The floor of a running robot's torso box rests on the waist drive and carries all that is above it, about 35 kg. Two are made a year. Measure from the waist axis. The drive's flange has a 36 mm pilot, eight M4 screws at 30° and 60° to each side of the fore-and-aft line's two ends, and two 4 mm dowels on the right-hand diagonals, all on an 83 mm circle. It turns the torso ±45° with up to 180 N m. Eight M4 screws that hold the drive below are evenly spaced on a 114 mm circle, the first 22.5° from the fore-and-aft line with the waist straight, and must stay within reach of a key. The box's panels stand 128 mm to each side and 88 mm to front and back, and are screwed to the floor's edges at half its thickness: each side by three M4 screws, in the middle and 45 mm to front and back of it, the back by two M4 and the front by two M3, all four 54 mm to the side of the middle. A 14 mm cable goes down behind the drive. Two fuses, a contactor, a brake resistor, an inertial unit and a power board are mounted on top.

Screws in the edges set the thickness. A 12 mm plate leaves 4 mm of metal on each side of an M4 thread. I mill it from 6061, 256 × 176 mm, in two set-ups, and drill the edges in a jig.

The waist's torque puts 180 / 0.0415 / 8 = 540 N across each flange screw. The middle therefore stays 12 mm thick, with the heads sunk 5 mm.

Outside the flange two large pockets are cut from below. They leave a 5 mm floor, enough for the M4 threads of the units on top.

Four 9 mm holes over the 114 mm circle let a key through. The waist turns 45° each way, which is the spacing of the drive's screws, so four holes reach all eight. Toward the back a slot of 24 × 40 mm passes the cable with room to bend. The cable has only 5 mm of play to each side, so it rubs on the slot's rims as the waist turns, and sharp ones would cut into it. Both rims are therefore rounded to 2 mm.

The part in CadQuery (millimetres):

```python
"""Torso base. x points to the robot's left, y to its back and z up along the waist axis; the plate's underside is at z = 179."""

import math
import cadquery as cq

SNUG = 0.02  # play of a dowel in the piece that comes off it
LEAD = 0.4  # lead-in chamfer
PITCH = {2.5: 0.45, 3: 0.5, 4: 0.7, 5: 0.8, 6: 1, 8: 1.25}
CORE = {2.5: 2.05, 3: 2.5, 4: 3.3, 5: 4.2, 6: 5, 8: 6.8}  # tap drills
CLEAR = {2.5: 2.9, 3: 3.4, 4: 4.5, 5: 5.5, 6: 6.6, 8: 9}
CAP_HEAD = {2.5: 4.5, 3: 5.5, 4: 7, 5: 8.5, 6: 10, 8: 13}  # ISO 4762
FLANGE_Z = 9
FLANGE_BOLTS = 83
FLANGE_PILOT = 36
LINK_DOWELS = (135, 225)  # angles of the dowels in the drive's flange
LINK_BOLTS = {"large": (30, 60, 90, 120, 150, 210, 240, 270, 300, 330), "medium": (30, 60, 120, 150, 210, 240, 300, 330)}
DRUM = {"large": dict(d=162, back=-42, ribs=20, flute=5, bolts=153, screws=10, first=18),
        "medium": dict(d=122, back=-62, ribs=16, flute=4, bolts=114, screws=8, first=22.5)}
CUP_Z = -80
PELVIS_TOP = 82
HEAD_T = 10
HEAD_GROOVE = 2
WAIST_FRONT = PELVIS_TOP - HEAD_GROOVE + HEAD_T - CUP_Z
BASE_Z = WAIST_FRONT + FLANGE_Z
BASE_T = 12
TORSO_X = 128
TORSO_Y = 88
BASE_ROW = (-54, 54)
SIDE_ROW = (-45, 0, 45)
TRUNK_Y = 64
TRUNK_RIM = 2  # radius of the cable slot's rims, on which the cable rubs
POWER_AT = (0, -55)
POWER_BOLTS = (100, 44)
CONTACTOR_AT, FUSE_AT, LOGIC_FUSE_AT, IMU_AT, RESISTOR_AT = (92, 5), (-92, 5), (-52, 58), (52, 58), (90, -54)
WAIST_ACCESS = (-22.5, 67.5, 112.5, 202.5)  # as the waist turns, a key reaches all of its drive's screws through these holes


def polar(r, angle):
    return r * math.cos(math.radians(angle)), r * math.sin(math.radians(angle))


def circle_of(d, angles):
    """Places on a bolt circle."""
    return [polar(d / 2, a) for a in angles]


def tapped(body, plane, points, m, depth):
    """A blind thread, and the tap drill's run-out under it."""
    holes = cq.Workplane(plane).pushPoints(points)
    thread = holes.circle(m / 2).extrude(-depth)
    core = holes.circle(CORE[m] / 2).extrude(-depth - 2 * PITCH[m])
    return body.cut(thread).cut(core)


BASE_ROW_Z = BASE_Z + BASE_T / 2
POWER_POSTS = [(POWER_AT[0] + i * POWER_BOLTS[0] / 2, POWER_AT[1] + j * POWER_BOLTS[1] / 2) for i in (1, -1) for j in (1, -1)]
UNIT_EARS = {"Contactor": (CONTACTOR_AT, 58, (40, 44, 50)), "Main fuse": (FUSE_AT, 70, (26, 52, 24)),
             "Logic fuse": (LOGIC_FUSE_AT, 32, (14, 22, 16)), "Inertial unit": (IMU_AT, 32, (24, 22, 12)), "Brake resistor": (RESISTOR_AT, 36, (28, 27, 15))}  # place, two M4 screws along y, body


def make_torso_base():
    top = BASE_Z + BASE_T
    base = (
        cq.Workplane("XY", origin=(0, 0, BASE_Z))
        .rect(2 * TORSO_X, 2 * TORSO_Y)
        .extrude(BASE_T)
        .edges("|Z")
        .fillet(1)
    )

    x0, x1 = 66, TORSO_X - 13
    y0, y1 = 12 - TORSO_Y, TORSO_Y - 13
    pockets = (
        cq.Workplane("XY", origin=(0, 0, BASE_Z))
        .pushPoints([(k * (x0 + x1) / 2, (y0 + y1) / 2) for k in (1, -1)])
        .rect(x1 - x0, y1 - y0)
        .extrude(BASE_T - 5)
        .edges("|Z")
        .fillet(10.5)
    )
    base = base.cut(pockets)

    # Where the pilot and the dowels of the drive's flange pass through, with their lead-ins
    dowel = 4 + SNUG
    base = (
        base.faces("<Z").workplane(origin=(0, 0, BASE_Z))
        .cskHole(FLANGE_PILOT, FLANGE_PILOT + 2 * LEAD, 90)
        .faces("<Z").workplane(origin=(0, 0, BASE_Z))
        .pushPoints(circle_of(FLANGE_BOLTS, LINK_DOWELS))
        .cskHole(dowel, dowel + 2 * LEAD, 90)
    )
    base = (
        base.faces(">Z").workplane(origin=(0, 0, top))
        .pushPoints(circle_of(FLANGE_BOLTS, LINK_BOLTS["medium"]))
        .cboreHole(CLEAR[4], CAP_HEAD[4] + 0.6, 5)
    )

    slot = (
        cq.Workplane("XY", origin=(0, TRUNK_Y - 1, BASE_Z))
        .slot2D(40, 24, 90)
        .extrude(BASE_T)
    )
    base = (
        base.cut(slot)
        .edges(cq.selectors.BoxSelector((-13, TRUNK_Y - 22, BASE_Z - 1), (13, TRUNK_Y + 20, top + 1)))
        .filter(lambda e: abs(e.Center().z - BASE_ROW_Z) > 1)  # both rims, but not the upright edges
        .fillet(TRUNK_RIM)
    )

    ears = [(x, y + k * span / 2) for (x, y), span, _ in UNIT_EARS.values() for k in (1, -1)]
    for d, points in (
        (3, POWER_POSTS),
        (9, circle_of(DRUM["medium"]["bolts"], WAIST_ACCESS)),
        (4, ears),
    ):
        base = base.faces(">Z").workplane(origin=(0, 0, top)).pushPoints(points).hole(d)

    # Where the four panels are screwed to the base
    front = cq.Plane(origin=(0, -TORSO_Y, BASE_ROW_Z), xDir=(1, 0, 0), normal=(0, -1, 0))
    back = cq.Plane(origin=(0, TORSO_Y, BASE_ROW_Z), xDir=(1, 0, 0), normal=(0, 1, 0))
    base = tapped(base, front, [(x, 0) for x in BASE_ROW], 3, 9.5)
    base = tapped(base, back, [(x, 0) for x in BASE_ROW], 4, 9.5)
    for k in (1, -1):
        side = cq.Plane(origin=(k * TORSO_X, 0, BASE_ROW_Z), xDir=(0, 1, 0), normal=(k, 0, 0))
        base = tapped(base, side, [(y, 0) for y in SIDE_ROW], 4, 9.5)
    return base


result = make_torso_base()
```
